Cutters on a CNC router sometimes run through the work. Replaceable strips lie on its aluminium table to take the cut and support the sheet.

- The table is made of planks 3000 mm long, laid side by side at 100 mm pitch. Each has a T-slot along its middle with a mouth 10 mm wide.
- The strips go between the slots, across the joints of the planks. The slots stay open for M8 bolts.
- The machine planes the strips flat with its own cutter after fitting, and again when they are worn. It reaches the front 2.6 m of the table. No metal may lie in the cutter's way.
- Load: 800 kg of sheet, spread over half the table or more.
- Workshop temperature may change by 20 °C.
- 2,600 a year.

The strip has to be soft to a cutter, cheap to replace and straight over nearly 3 m. Extruded PVC flat bar meets all three and only needs sawing. Plywood would swell with damp and lose its planed face.

- **Width, 88 mm:** there are 90 mm between slot mouths. One millimetre stays free at each side, so a strip laid slightly crooked does not cover a slot.
- **Thickness, 8 mm:** leaves material for repeated planing. Strength does not decide it, as the load is under 5 kPa.
- **Length, 2944 mm:** it ends 28 mm short of the table at each end. Over 20 °C PVC grows about 3 mm more than aluminium, so it stays on the table.
- **No holes:** it is bonded with an elastic adhesive, which gives with that movement and keeps screws out of the cutter's path.

CAD program (CadQuery, mm):

```python
"""Wear strip."""

import cadquery as cq

BED_L = 3000
WEAR_W = 88
WEAR_T = 8
WEAR_SETBACK = 28

result = cq.Workplane("XY").box(WEAR_W, BED_L - 2 * WEAR_SETBACK, WEAR_T)
```
